Inside a covered, dry relay, one pin must be connected to its common terminal for 17 A, in 100,000 relays a year. In mm from the centre of the pin's lower tip, z up, the pin is an upright tube 13.5 long, open at the top, with a 1.78 bore that narrows to 1.5 at the tip; the terminal is an upright plate 0.8 thick with a round eye of 1.45 at x −7.46, y 2.54, z 22.6, its axis along y; this eye is a fork, open at the bottom until it is closed round the wire. For a 1,500 V test, keep at least 3 mm of air to a steel plate, whose top is at z 16.1 and whose opening has a radius of 13.7 about x 3.3, y −8.1, and to a screw head of 2.5 radius at x 3.3, y 0.9, with its underside at z 22.8.

Pin and terminal lie 7.9 mm apart sideways and at different heights, so I join them with one bent copper wire, tinned for soldering at both ends.

The eye and the pin's tip both admit 1.4 mm wire, with 0.05 to 0.1 mm left for solder. Its section is 1.54 mm². About 29 mm of it has 0.0175 × 0.029 / 1.54 × 1,000 = 0.33 mΩ and loses 0.1 W at 17 A.

The wire starts at the pin's tip, where the solder joint can be reached from outside, and rises to a knee at 17.8 mm. It then slopes up to the terminal. That knee height shares out the room: the wire passes both the steel plate and the screw head at about 4 mm. A higher knee would come nearer the screw, a lower one nearer the plate.

The last stretch turns along y, lies straight in the eye and ends 0.5 mm beyond the plate. All bends have a 1.4 mm centre-line radius.

CAD program (build123d, mm):

```python
"""Common link left."""

from math import copysign, cos, radians, sin
from build123d import *

PIN_CIRCLE = 17.45
PIN_L = 10.5
BEAD_H = 1.2
PIN_NEAR = PIN_CIRCLE / 2 * sin(radians(22.5))
PINS = [(-PIN_CIRCLE / 2 * sin(radians(22.5 + 45 * k)), PIN_CIRCLE / 2 * cos(radians(22.5 + 45 * k))) for k in range(8)]
BOSS_Z = 25.5
PLUG_Z = BOSS_Z + BEAD_H
HINGE_Y = -3.5
SWING = 3
POLE_X = 9.8
BLADE_T = 0.3
BLADE_SEAT = 4.5
CONTACT_ARM = 24.3
CONTACT_H = 1.1
CONTACT_GAP = 0.75
BLOCK_Z = 44.5
SEAT_H = 1.4
TERMINAL_T = 0.8
CRIMP_DOWN = 7.1
SEAT_Z = BLOCK_Z + SEAT_H
BLADE_MID = BLADE_SEAT + BLADE_T / 2
CONTACT_Y = HINGE_Y - BLADE_MID * cos(radians(SWING)) - CONTACT_ARM * sin(radians(SWING))
STACK = BLADE_T / 2 + 2 * CONTACT_H + TERMINAL_T / 2
CLOSED_AT, OPEN_AT = (POLE_X, CONTACT_Y - STACK), (POLE_X, CONTACT_Y + STACK + CONTACT_GAP)
COIL_AT, COMMON_AT = (POLE_X, OPEN_AT[1] + 2 * PIN_NEAR), (10.8, 10.6)
POLE_TERMINALS = [CLOSED_AT, OPEN_AT, COIL_AT, COMMON_AT]
TERMINALS = [(-x, y) for x, y in reversed(POLE_TERMINALS)] + POLE_TERMINALS  # in the order of the pins
LINK_D, LINK_R, LINK_HOOK, LINK_TIP = 1.4, 1.4, 1.9, 0.9
COMMON_KNEE = 17.8
LINK_H = SEAT_Z - CRIMP_DOWN - PLUG_Z + PIN_L


def link_path(pin, knee):
    """Up through a pin, across to its terminal, and through the terminal's fork."""
    x, y, _ = Vector(TERMINALS[pin - 1]) - Vector(PINS[pin - 1])
    return [(0, 0, 0), (0, 0, knee), (x, y - copysign(LINK_HOOK, y), LINK_H), (x, y + copysign(LINK_TIP, y), LINK_H)]


pin = 1
knee = COMMON_KNEE

with BuildPart() as wire:
    with BuildLine():
        FilletPolyline(link_path(pin, knee), radius=LINK_R)
    with BuildSketch():
        Circle(LINK_D / 2)
    sweep()

result = wire.part
```
